A small hollow screw holds each titrant tube in a burette's valve. It needs a grip for bare fingers, which afterwards also holds the tube's cap.

Measure outward from the inner face of the screw's head.
- Head: 8 mm across, 7 mm long. The valve's face is 2 mm further in.
- Tube: 2.4 mm thick. It leaves the head's outer end straight and, once the screw is tight, is bent up to run along a line 14 mm out. The screw may stop at any angle.
- Cap: pushed on last. Its bore is 17.5 mm at its mouth, 5 mm out, narrows by 0.6° per side and has its floor at 17 mm. The casing keeps the cap from turning, and the grip must hold it.
- Casing: a 22.8 mm hole round the grip, ending 8 mm out.

Tightening takes up to 500 N mm. Drips of titrant and ethanol occur. 3,000 a year, two per burette.

The grip turns a tiny screw head into something fingers can hold, and lets the tube leave sideways. PP resists the drips and is springy enough for two press fits; at 3,000 a year it is moulded.

- **Hub.** Its 7 mm long bore tapers from 8.03 to 7.89 mm. It starts freely on the 8 mm head and ends tight. As drawn, it slips before the full torque: the head is smooth steel, and the PP presses on it with about 440 N. At a friction of 0.25 that holds 440 × 0.25 × 4 = 440 N mm when new, and about half once the PP has relaxed, where 500 is needed. So the screw's designer is asked to give the head, before it is made, a straight knurl of 0.5 mm pitch, 8.25 mm over its ridges, with the head's outer 1.5 mm left plain to start the bore. The ridges then bite about 0.14 mm deep, and at the full torque they load the PP with only some 3 MPa.
- **Skirt.** About 17.5 mm across, it reaches 15 mm out, so 7 mm stands clear of the casing for the fingers. The full torque needs 500 / 8.75 = 57 N at the rim.
- **Six notches.** Each is 2.8 mm wide for the 2.4 mm tube. Wherever the screw stops, one lies within 30° of upright, and turning the grip by that much lines it up with the cap.
- **Fingers.** The notches run down to the skirt's floor and leave six fingers 8 mm long. The skirt is 0.045 mm per side larger than the cap's bore, and the fingers give as the cap goes on. The cap can't turn, so a twisted hose doesn't loosen the screw.

The model, in build123d:

```python
"""Fitting grip. Along z, outward from the valve's middle, with the inner face of the screw's head at z = 17; it is tightened on the straight tube, which is then laid in the uppermost notch."""

from math import radians, tan
from build123d import *

DRAFT = 0.6
LOCK_X = (22, 36)
TUBE_D = 2.4
GRIP_X = (17, 24, 32)
GRIP_D = 17.5
GRIP_NOTCHES = (0, 60, 120)


def slope(degrees):
    return tan(radians(degrees))


def pin(d, tip, root, draft=DRAFT):
    """A boss or a cored hole: d across at its tip, widening toward its root."""
    way = Vector(root) - Vector(tip)
    plane = Plane(tip, z_dir=way)
    if not draft:
        return Solid.make_cylinder(d / 2, way.length, plane)
    return Solid.make_cone(d / 2, d / 2 + way.length * slope(draft), way.length, plane)


def post(d, at, tip, root, draft=DRAFT):
    return pin(d, (*at, tip), (*at, root), draft)


def cored(d, at, floor, mouth, along=post):
    """A drafted hole that is d across half way down."""
    return along(d - abs(mouth - floor) * slope(DRAFT), at, floor, mouth)


def rib(x, y, tip, root):
    """An upright rib over those spans at its tip, thicker at its root."""
    with BuildPart() as web:
        for z, grow in ((tip, 0), (root, 2 * abs(root - tip) * slope(DRAFT))):
            with BuildSketch(Plane((sum(x) / 2, sum(y) / 2, z))):
                Rectangle(abs(x[1] - x[0]) + grow, abs(y[1] - y[0]) + grow)
        loft(ruled=True)
    return web.part


def outline(points):
    """A face inside (u, v) corners; a third number rounds that corner."""
    with BuildSketch() as face:
        Polygon(*[p[:2] for p in points], align=None)
        for u, v, radius in (p for p in points if len(p) > 2):
            fillet(face.vertices().sort_by_distance((u, v, 0))[0], radius)
    shape = face.face()
    return shape if shape.normal_at().Z > 0 else -shape


def turned(profile, plane=Plane.XZ, axis=Axis.Z):
    """The solid of revolution of an (r, z) profile."""
    with BuildPart() as body:
        with BuildSketch(plane):
            add(outline(profile))
        revolve(axis=axis)
    return body.part


FITTING_HEAD_D = 8  # smooth as drawn; the knurl asked for is 8.25 over its ridges, to bite into the bore


def lock_bore(x):
    return GRIP_D / 2 - (x - LOCK_X[0]) * slope(DRAFT)


hub, web, end = GRIP_X
with BuildPart() as grip:
    add(turned([(0, hub), (5.9, hub), (6, LOCK_X[0]), (lock_bore(LOCK_X[0]) + 0.045, LOCK_X[0]), (lock_bore(end) + 0.045, end), (6.9, end), (6.8, web), (0, web)]))
    add(cored(FITTING_HEAD_D - 0.04, (0, 0), web, hub), mode=Mode.SUBTRACT)
    add([Rot(0, 0, a) * rib((-TUBE_D / 2 - 0.2, TUBE_D / 2 + 0.2), (-10, 10), web, end) for a in GRIP_NOTCHES], mode=Mode.SUBTRACT)

result = grip.part
```
